- The visible, turnable end of a long wooden stud that clamps a toy workbench's tool rack and posts to its leg.
- Datum: the rack's top face, on the stud's axis.
- The stud is a plain 12 mm dowel here and stands 9 mm above the rack; the two are joined for good.
- The rack's hole is 12.5 mm. The rack's edge is 15 mm from the axis, and the nearest tool 24.5 mm.
- A wooden screwdriver drives it: tip 2.5 mm thick, about 17 mm wide, parallel for 4.5 mm.
- Twist up to 0.3 N m, clamping force about 60 N.
- Touched by children from three years; no sharp edges.
- Two per bench, 40,000 a year.

The head must pass twist to the stud and press on the rack. I turn it from beech dowel, 24 mm across, which stays inside the rack's edge and leaves a broad seat around the 12.5 mm hole.

From below it has a 12.1 mm socket, 9 mm deep, with 0.1 mm for glue. At 0.3 N m the glue sees 300 / (2π x 6² x 9) = 0.15 MPa, so no pin is needed.

The slot is 3 mm wide for the 2.5 mm tip and 4 mm deep, so the parallel part of the tip reaches its floor. With 15 mm of height, 2 mm of wood is left between slot and socket. The slot runs right across, which a single saw pass can cut.

The top rim has a 2 mm radius for fingers and the lower rim 1 mm. The head is tumbled and painted, with the socket kept bare for the glue.

CAD program (CadQuery, mm):

```python
"""Stud head."""

import cadquery as cq

EASE, ROUND = 1, 2  # radii of the lower rim and the top rim
GLUE = 0.1  # a glued dowel is this much under its hole
THREAD = 12
HEAD_D, HEAD_H = 24, 15
SLOT_W, SLOT_H = 3, 4
STUD_IN = 9


def bolt_head():
    head = (
        cq.Workplane("XY")
        .circle(HEAD_D / 2)
        .extrude(HEAD_H)
        .faces(">Z")
        .edges()
        .fillet(ROUND)
        .faces("<Z")
        .edges()
        .fillet(EASE)
    )
    slot = (
        cq.Workplane("XY", origin=(0, 0, HEAD_H))
        .rect(HEAD_D, SLOT_W)
        .extrude(-SLOT_H)
    )
    return head.cut(slot)


stud_hole = cq.Workplane("XY").circle((THREAD + GLUE) / 2).extrude(STUD_IN)

result = bolt_head().cut(stud_hole)
```
